- Closes a plastic clamp that holds a robot's cable bundle, in two places where no key can reach the clamp's top. The screws come from the other side and must pull on this piece.
- Clamp: top face 92 × 25 mm. Measured from the cable groove's middle, it runs from -36.5 to +55.5 mm.
- Screws: two M6 at -30 and +49 mm. Their ends come 7.6 mm past the clamp's top face.
- Load: about 1 kN from each screw, spread over the plastic.
- Nobody can hold a nut there.
- Indoors, damp at times.
- 1,600 a year.

As no one can hold a nut, the threads go into the plate itself. That sets its thickness: 6.35 mm gives an M6 screw slightly more than one diameter of thread, and the screw's end still comes through by about 1 mm, so every turn is used.

Stiffness follows from the same choice. With 2 kN spread over the 79 mm between the screws, the moment is 2,000 × 79 / 8 = 19,750 N mm. On a section 25 × 6.35 mm that is 118 MPa, half the yield of S235, so the plate does not stay bent. Its middle bows by 5 × 2,000 × 79³ / (384 × 210,000 × 533) = 0.11 mm, far less than the cables' soft jackets give, so the clamp still grips them.

It is laser cut to the clamp's own outline with 3.5 mm corners, so no edge sticks out to chafe a cable. The two holes are tapped through. Then it is tumbled to take the edges off, and powder coated against damp, with both threads plugged, as powder in them would stop the screws.

The model, in CadQuery:

```python
"""Tapped clamp plate."""

import cadquery as cq

CLAMP_SCREWS = (-30, 49)
CLAMP_LENGTH = 25
CLAMP_END = 6.5
TAPPED_PLATE = 6.35
SCREW_D = 6

result = (
    cq.Workplane("XY")
    .center(0, sum(CLAMP_SCREWS) / 2)
    .rect(CLAMP_LENGTH, CLAMP_SCREWS[1] - CLAMP_SCREWS[0] + 2 * CLAMP_END)
    .extrude(TAPPED_PLATE)
    .edges("|Z")
    .fillet(3.5)
    # Clamp screws
    .faces(">Z")
    .workplane(origin=(0, 0, 0))
    .pushPoints([(0, y) for y in CLAMP_SCREWS])
    .hole(SCREW_D)
)
```
